Each end of a robot's ABS skirt needs two supports that hook it to the chassis. The skirt half slides on along y and must then not lift or drop. It weighs under 2 kg with its trim.

Datum: robot centre on the floor, y toward the end in question. A steel wall 4 thick stands at x 96 to 100 and ends at y 360. It has a slot open toward the skirt, 76 to 88.5 high, with its root at y 343.

The skirt's inner face is an arc about the point (0, −410), with a radius of 795.7 at height 88. It leans inward by 1.2 degrees going up. The support is fixed to that face. One shape should serve left and right, front and rear. We need 800 a year.

The support has to join an ABS skirt permanently, so I make it of ABS too, which the same adhesive bonds. A flat block does the job and is milled from 12 mm plate, with no mould. It is not laser-cut: ABS this thick melts and chars, and its fumes contain hydrogen cyanide.

Twelve thick leaves 0.5 of play in the slot, enough to slide on by hand. The block starts at y 345, so it reaches 15 mm into the wall's slot and stays 2 short of its root.

It spans x 70 to 140, far wider than the 4 mm wall, to give the bond a long edge. The outer edge follows the skirt's arc as it is at the block's top, where the skirt is narrowest. Because the skirt leans, the gap opens to about 0.25 at the bottom, and the adhesive fills it. The edge is square, so the block can be turned over for the opposite hand. The two inner corners are rounded by 5.

CAD program (CadQuery, mm):

```python
"""Skirt block. Bonded inside an end of the skirt; it slides into the slot in the steel wall's end. x and y are from the robot's centre; z = 0 is the block's mid-thickness, 82 above the floor."""

import math
import cadquery as cq

HALF_L, CROWN_R = 390, 800
CROWN_Y = HALF_L - CROWN_R
WALL = 3
DRAFT = 1.2  # degrees on the upright faces of the covers
SLOPE = math.tan(math.radians(DRAFT))
SKIRT_Z = 24
BLOCK_X, BLOCK_Y, BLOCK_Z, BLOCK_T = (70, 140), 345, 76, 12


def crown(x, inset):
    return x, CROWN_Y + math.sqrt((CROWN_R - inset) ** 2 - x**2)


inset = WALL + (BLOCK_Z + BLOCK_T - SKIRT_Z) * SLOPE

result = (
    cq.Workplane("XY")
    .moveTo(BLOCK_X[0], BLOCK_Y)
    .lineTo(BLOCK_X[1], BLOCK_Y)
    .lineTo(*crown(BLOCK_X[1], inset))
    .threePointArc(crown(sum(BLOCK_X) / 2, inset), crown(BLOCK_X[0], inset))
    .close()
    .extrude(BLOCK_T / 2, both=True)
    .edges("|Z and <Y")
    .fillet(5)
)
```
